This part carries an air-driven wire cutter above the lift bar of a stator winding machine. Measured from the bar's top on the cutter's centreline, a foot in front offers a face 44 mm wide and 50 mm high with 6.6 mm holes at 19 and 38 mm, and the axis of a 47 mm square cylinder lies at 153 mm, its four M5 screws on a 32.5 mm square running on through this part into an anvil that must sit 12 mm behind the cylinder's face. The 12 mm rod must pass from the front with its hook already tight on it, 10 mm high and reaching 4 mm to one side and 15 mm to the other; the fitter must be able to raise the cutter by 5 mm, the wire pulls on the hook with up to 30 N, and we need 200 a year.

The job is to hold cylinder and anvil 12 mm apart and let the cutter's height be set. A flat profile in 12 mm S235 does that: laser-cut, then slotted and drilled on the mill, and blackened.

The head is 47 mm wide, like the cylinder, and the stem 35 mm. Two M6 screws clamp the stem to the foot through a 6.6 mm slot. The slot starts 10 mm above the bar, so the post can rise 6 mm before the lower screw meets its end; it runs up to 122 mm. The post's own end stands 2 mm clear of the bar.

The hook's opening is 24.5 × 14 mm and lies off centre, toward the hook's long side. That leaves 1 mm above and below the rod and 2 mm above and below the hook.

With 30 N at the axis, 115 mm above the upper screw, the slotted section sees 30 × 115 / (28.4 × 12² / 6) = 5 N/mm².

The part in FreeCAD (millimetres):

```python
"""Cutter post."""

import math

import FreeCAD as App
import Part
from FreeCAD import Vector

BACK = Vector(0, 1, 0)
BOTH = (-1, 1)
CUTTER_Z = 153
CLEAR = {3: 3.4, 4: 4.5, 5: 5.5, 6: 6.6, 8: 9, 10: 11, 12: 13.5}


def square(dx, dy):
    return [(i * dx / 2, j * dy / 2) for i in BOTH for j in BOTH]


def rectangle(u0, u1, v0, v1, r=0):
    return [(u0, v0, r), (u1, v0, r), (u1, v1, r), (u0, v1, r)]


def outline(corners):
    """A face through right-angled corners (x, z) or (x, z, radius)."""
    points = [Vector(c[0], 0, c[1]) for c in corners]
    edges = []
    ends = []
    for i, c in enumerate(corners):
        p = points[i]
        r = c[2] if len(c) > 2 else 0
        before = (points[i - 1] - p).normalize()
        after = (points[(i + 1) % len(points)] - p).normalize()
        a = p + before * r
        b = p + after * r
        if r:
            middle = p + (before + after) * (r * (1 - math.sqrt(0.5)))
            edges.append(Part.Arc(a, middle, b).toShape())
        ends.append((a, b))
    for i in range(len(ends)):
        edges.append(Part.LineSegment(ends[i - 1][1], ends[i][0]).toShape())
    return Part.Face(Part.Wire(Part.sortEdges(edges)[0]))


def prism(corners, length):
    """An outline drawn in x, z and extruded along y."""
    return outline(corners).extrude(BACK * length)


HOOK_HEEL = 15
POST_T = 12
HOOK_WAY = (-7, HOOK_HEEL + 2.5, -7, 7)
CUTTER_SLOT = (10, 122)
CYLINDER_HOLES = square(32.5, 32.5)


def make_cutter_post():
    half = [(17.5, 2), (17.5, CUTTER_Z - 24, 3), (23.5, CUTTER_Z - 24), (23.5, CUTTER_Z + 23.5, 3)]
    post = prism(half + [(-c[0], *c[1:]) for c in half[::-1]], POST_T)
    cuts = [
        prism(rectangle(-3.3, 3.3, *CUTTER_SLOT, 3.2), POST_T),  # sets the cutter's height
        prism(rectangle(*HOOK_WAY[:2], *[CUTTER_Z + z for z in HOOK_WAY[2:]], 4.5), POST_T),  # lets the hook through, already tight on its rod
    ]
    for u, v in CYLINDER_HOLES:
        cuts.append(Part.makeCylinder(CLEAR[5] / 2, POST_T, Vector(u, 0, CUTTER_Z + v), BACK))
    return post.cut(cuts)


result = make_cutter_post()
Part.show(result)
```
